Medium spilled on our microscope runs into a well, whose floor has openings to the optics and the focus drive. Design the piece that keeps it out.

Zero is the floor on the lens axis. The floor drains to the left, falling 1.4°; it is flat for 60 mm front to back, and a wall stands 24.8 mm to the right.

- Lens: 25 mm across, 1.0 mm above zero at its edge and 1.6 mm in the middle. Light needs 22 mm. A glass disc, 28 × 1 mm, must lie over it.
- Slot: 13 × 42 mm, long side front to back, centred 22 mm to the left. An arm of 8 × 36 mm moves up and down in its middle.
- A rubber collar on the arm, 19 × 48 mm, comes down to 10 mm above zero.

It is wiped with 70% ethanol. Numbers: 3,000 a year.

Liquid has to pass round the slot and over the lens, so one plate carries a kerb for the first and a glass seat for the second. It is moulded in ABS, which can be bonded into the well and stands ethanol.

The plate is 52 × 50 mm and 2.5 mm thick. At least 2.4 mm of it surrounds the slot, which leaves a closed band for the adhesive.

The kerb rises 8.5 mm from the underside, with 2 mm walls. Its opening of 11 × 39 mm clears the moving arm by at least 1.1 mm. Its top stays about 2 mm under the collar at the lowest position, and the collar overhangs it on all sides.

Over the lens is a 22 mm hole, which leaves the glass a ring 3 mm wide to be cemented on. A recess underneath, 26 mm wide and 1.5 mm deep, clears the lens's edge. Walls have 1 to 3° of draft.

CAD program (CadQuery, mm):

```python
"""Spill guard."""

from math import radians, tan
import cadquery as cq

RISER_SLOT = (-22, 13, 42)
GUARD_T = 2.5


def post(at, along, d, length, draft=1.0):
    """A boss of diameter d at its tip, which grows toward its root."""
    return cq.Workplane(
        obj=cq.Solid.makeCone(
            d / 2,
            d / 2 + length * tan(radians(draft)),
            length,
            cq.Vector(*at),
            cq.Vector(*along),
        )
    )


def rounded_block(x, length, width, radius, height):
    """A drafted block with rounded corners, standing on the XY plane."""
    profile = cq.Sketch().rect(length, width).vertices().fillet(radius)
    return cq.Workplane("XY", origin=(x, 0, 0)).placeSketch(profile).extrude(height, taper=1)


result = (
    rounded_block(-6, 52, 50, 4, GUARD_T)
    .union(rounded_block(RISER_SLOT[0], 15, 43, 4, 8.5))
    .cut(rounded_block(RISER_SLOT[0], 11, 39, 2, 8.5))
    .cut(post((0, 0, 1.5), (0, 0, -1), 26, 1.5, 3))
    .cut(post((0, 0, GUARD_T), (0, 0, -1), 22, GUARD_T, 3))
)
```
